A soft gripper finger has to be held at its root and joined to a metal slide; this part does both. The right one, seen from the front, is wanted, 300 a year.

x runs outward from the plane where it meets its opposite number, y rearward from the body front, z up from the finger's underside.

The slide's nose occupies x = 5.7 to 36.7, y = -9.5 to 0, z = 11.6 to 25, with upright holes for M3 at x = 10.4, 18.1, 25.8, 33.5, y = -5.2. The finger is 25 high and starts at y = -9.5, 38.5 wide there. Its back follows an arc through (38.5, -9.5), (28, -68) and (0.2, -123) at the top, with a notch of 3 mm radius centred at (33.5, -45.5); the mould's draft of 1° opens the notch to 3.4 mm radius at the underside. M3 screws cross it at (5, -13.5) and (33.5, -13.5), inside metal spacers. A cover lies on top at z = 25; all screws come down through it, including one at the notch. Keep 0.5 mm clear of the body at y = 0.

Closing ends when this part meets the other, with up to 59 N. A table knock gives 60 N upward below the notch.

The brief asks for a tray with a strong back wall. I print it in PETG, floor down: the insert holes stand upright and the knock bends the floor along its layers.

The floor is 6.4 mm thick. With the cover's help ignored, 60 N acting 32 mm ahead of the two inserts at the root gives 1920/208 = 9 MPa at the section weakened by their holes.

The back wall has a pocket for the slide's nose, 0.15 mm clear on each side, between a full-height cheek and a low kerb. Four inserts below the nose take the screws that clamp it.

From the root the floor narrows to a rounded ear under the notch. A 6.8 mm pillar there presses into the finger's notch, by 0.4 mm at the top and, because of the draft, by nothing at the floor; it backs the finger and carries the cover; its screw runs right through. The three finger screws end in inserts melted into the floor from below.

The inner side is flat at x = 0, where the two holders meet.

CAD program (CadQuery, mm):

```python
"""Right holder. Its z = 0 is the underside of its floor, 6.4 mm below the finger's underside, from which the brief measures."""

import math
import cadquery as cq

GRIP_H = 104
FLOOR_T = 5
FLOOR_Z = GRIP_H + FLOOR_T
PUSH = 0.15
LEAD = 0.4
CLEAR_D = 3.4
INSERT_D = 4
LONG_INSERT = 5.7
POST_R = 0.8
CAM_Z = FLOOR_Z + 0.6
HOLDER_Z = 91.6
HOLDER_FLOOR = 6.4
FINGER_H = 25
FINGER_Z = HOLDER_Z + HOLDER_FLOOR
CAP_Z = FINGER_Z + FINGER_H
MOUNT_OUT, MOUNT_BACK, MOUNT_KNEE = 38.5, -1, -20.5
ROOT_Y, TIP_Y, TIP_W = -9.5, -123, 3.2
EAR, EAR_R = (33.5, -45.5), 5
KEY_R = 3.4
ROOT_SCREW_Y = -13.5
ROOT_SCREWS = [(5, ROOT_SCREW_Y), (EAR[0], ROOT_SCREW_Y)]
FINGER_SCREWS = [*ROOT_SCREWS, EAR]
NOSE_PITCH, NOSE_Y = 7.7, -5.2
NOSE_SCREWS = [(EAR[0] - k * NOSE_PITCH, NOSE_Y) for k in range(4)]
TOE = 3
BACK = [(TIP_W - TOE, TIP_Y), (28, -68), (MOUNT_OUT, ROOT_Y)]  # tip, crown, root
CARRIER_IN, NOSE_OUT, KERB_Z = 5.7, 36.7, 112


def level(z):
    return cq.Workplane("XY", origin=(0, 0, z))


def slab(x0, x1, y0, y1, z0, z1):
    return cq.Workplane("XY").box(x1 - x0, y1 - y0, z1 - z0, centered=False).translate((x0, y0, z0))


def holes(points, d, mouth, end):
    """Upright holes from the level of their mouth to that of their end."""
    return level(end).pushPoints(points).circle(d / 2).extrude(mouth - end)


def mount(height):
    """The outline that finger holder and cap share, extruded."""
    reach_x, reach_y = -EAR[0], MOUNT_KNEE - EAR[1]
    angle = math.atan2(reach_y, reach_x) + math.acos(EAR_R / math.hypot(reach_x, reach_y))
    touch = (EAR[0] + EAR_R * math.cos(angle), EAR[1] + EAR_R * math.sin(angle))
    return (
        cq.Workplane("XY")
        .moveTo(MOUNT_OUT, EAR[1])
        .lineTo(MOUNT_OUT, MOUNT_BACK)
        .lineTo(0, MOUNT_BACK)
        .lineTo(0, MOUNT_KNEE)
        .lineTo(*touch)
        .threePointArc((EAR[0], EAR[1] - EAR_R), (MOUNT_OUT, EAR[1]))
        .close()
        .extrude(height)
        .edges("|Z")
        .edges(cq.selectors.NearestToPointSelector((0, MOUNT_KNEE, height / 2)))
        .fillet(EAR_R)
        .edges("|Z and >Y")
        .fillet(1.2)
    )


def make_right_holder():
    seat, top = CAM_Z - HOLDER_Z, CAP_Z - HOLDER_Z
    holder = (
        mount(top)
        .faces("<Z")
        .edges()
        .chamfer(LEAD)
        .cut(slab(0, MOUNT_OUT, TIP_Y, ROOT_Y, HOLDER_FLOOR, top))
        .edges("|Z")
        .filter(lambda e: abs(e.Center().y - ROOT_Y) < 0.01)
        .fillet(POST_R)
    )

    # The pillar on the ear carries the cap and backs the finger; its screw runs right through it
    key = level(HOLDER_FLOOR).center(*EAR).circle(KEY_R).extrude(FINGER_H).faces(">Z").edges().chamfer(LEAD)
    ear = level(HOLDER_FLOOR).center(*EAR).circle(EAR_R).extrude(FINGER_H)
    backing = (
        level(HOLDER_FLOOR)
        .moveTo(*BACK[0])
        .threePointArc(BACK[1], BACK[2])
        .lineTo(MOUNT_OUT + EAR_R, TIP_Y)
        .close()
        .extrude(FINGER_H)
        .intersect(ear)
    )
    holder = holder.union(key).union(backing)

    # The carrier's nose sits in the back wall, between the inner cheek and a low kerb
    wall_y = (ROOT_Y + MOUNT_BACK) / 2
    cheek_edge = cq.selectors.NearestToPointSelector((CARRIER_IN - PUSH, wall_y, top))
    kerb_edge = cq.selectors.NearestToPointSelector((NOSE_OUT + PUSH, wall_y, KERB_Z - HOLDER_Z))
    holder = (
        holder
        .cut(slab(CARRIER_IN - PUSH, NOSE_OUT + PUSH, ROOT_Y, 0, seat, top))
        .cut(slab(NOSE_OUT, MOUNT_OUT, ROOT_Y, 0, KERB_Z - HOLDER_Z, top))
        .edges(cheek_edge + kerb_edge)
        .chamfer(LEAD)
    )

    return (
        holder
        .cut(holes(NOSE_SCREWS, INSERT_D, seat, seat - LONG_INSERT - 3))
        .cut(holes(FINGER_SCREWS, INSERT_D, HOLDER_FLOOR, 0))
        .cut(holes([EAR], CLEAR_D, top, 0))
    )


result = make_right_holder()
```
